Between the glass and the dial of a clock sits a part that keeps them apart and sets the hour marks on the glass true to the hands. All depths run from the front of the drum, whose bore is 91 and whose window is 83.5: the glass, 88 across with a 2.6 notch in its edge at 9 o'clock, ends at 2.5; a foam strip 2 wide behind it is squeezed to 2.2; the dial, 87 across, has its face at 12 and lies on a plate that ends at 14.3, with slots 1.6 wide in its edge at 12 o'clock and 115 degrees either side. It is seen through the window's edge, carries only the foam's light pressure, must fit one way only, and is needed 100,000 times a year.

Light pressure and several small keys point to one ABS moulding in a pale colour. Its flange starts at 4.7, which is the glass's 2.5 plus the foam's 2.2, and is 1.5 thick. A thin tube runs back from it to 12 and holds down the dial's edge; its bore is at least 84.2, so it stays behind the window's rim.

Outside the foam, a skirt reaches forward round the glass with 0.2 of play and centres it; the skirt's outside is 90.6, to slide in the drum. A small peg at 9 o'clock enters the glass's notch. Three ribs, 1.4 wide, run back past the dial's edge into the plate's slots. Their uneven spacing, 115, 115 and 130 degrees, lets the ring go on one way only. The ring's walls have draft, and the whole shape opens along the axis.

CAD program (FreeCAD, mm):

```python
"""Spacer ring. Its flange carries the foam strip, and centres and keys the glass; three ribs run on into notches of the chassis."""

import math

import FreeCAD as App
import Part
from FreeCAD import Vector

CASE_R = 46
CASE_T = 0.5
BORE_R = CASE_R - CASE_T
LENS_D, LENS_T, NOTCH_D = 88, 2, 2.6  # a notch behind the lip keys the hour marks
FOAM_FITTED = 2.2
RING_SEAT = CASE_T + LENS_T + FOAM_FITTED
RING_R = 42.2
DIAL_Z = 12
DIAL_T = 0.5
DIAL_D = 87
KEYS, KEY_W = (-115, 0, 115), 1.4  # unevenly spaced, so that the ring fits the chassis one way only
WALL = 1.8
DRAFT = 0.6
PLAY = 0.2
ROOT_R = 0.45
PLATE_Z = DIAL_Z + DIAL_T
DECK = PLATE_Z + WALL

seat, lip, rebate, out, dial = RING_SEAT, CASE_T + 0.8, LENS_D / 2 + PLAY, BORE_R - PLAY, DIAL_D / 2 + 0.3


def rib_section(z, inset):
    x, y = KEY_W / 2 - inset, 1 - inset
    mid = out - 1.1
    corners = [Vector(-x, mid - y, z), Vector(x, mid - y, z), Vector(x, mid + y, z), Vector(-x, mid + y, z)]
    return Part.makePolygon(corners + corners[:1])


inset = (DECK - seat - 1.5) * math.tan(math.radians(DRAFT))
rib = Part.makeLoft([rib_section(seat + 1.5, 0), rib_section(DECK, inset)], True, True)
rib = rib.cut(Part.makeCylinder(dial, DECK, Vector(0, 0, DIAL_Z)))

points = [(RING_R - 0.1, seat), (rebate, seat), (rebate + 0.1, lip), (out - 0.05, lip), (out, seat),
          (out - 0.05, seat + 1.5), (RING_R + 1.6, seat + 1.5), (RING_R + 1.5, DIAL_Z), (RING_R + 0.1, DIAL_Z)]
profile = Part.Face(Part.makePolygon([Vector(x, 0, z) for x, z in points + points[:1]]))
ring = profile.revolve(Vector(0, 0, 0), Vector(0, 0, 1), 360)
root = [
    e for e in ring.Edges
    if isinstance(e.Curve, Part.Circle)
    and abs(e.Curve.Radius - (RING_R + 1.6)) < 1e-4
    and abs(e.Curve.Center.z - (seat + 1.5)) < 1e-4
]
ring = ring.makeFillet(ROOT_R, root)

ribs = [rib.rotated(Vector(0, 0, 0), Vector(0, 0, 1), a) for a in KEYS]

key = Part.makeCone(NOTCH_D / 2 - 0.17, NOTCH_D / 2 - 0.12, seat - lip, Vector(LENS_D / 2, 0, lip))

result = ring.multiFuse(ribs + [key]).removeSplitter()
Part.show(result)
```
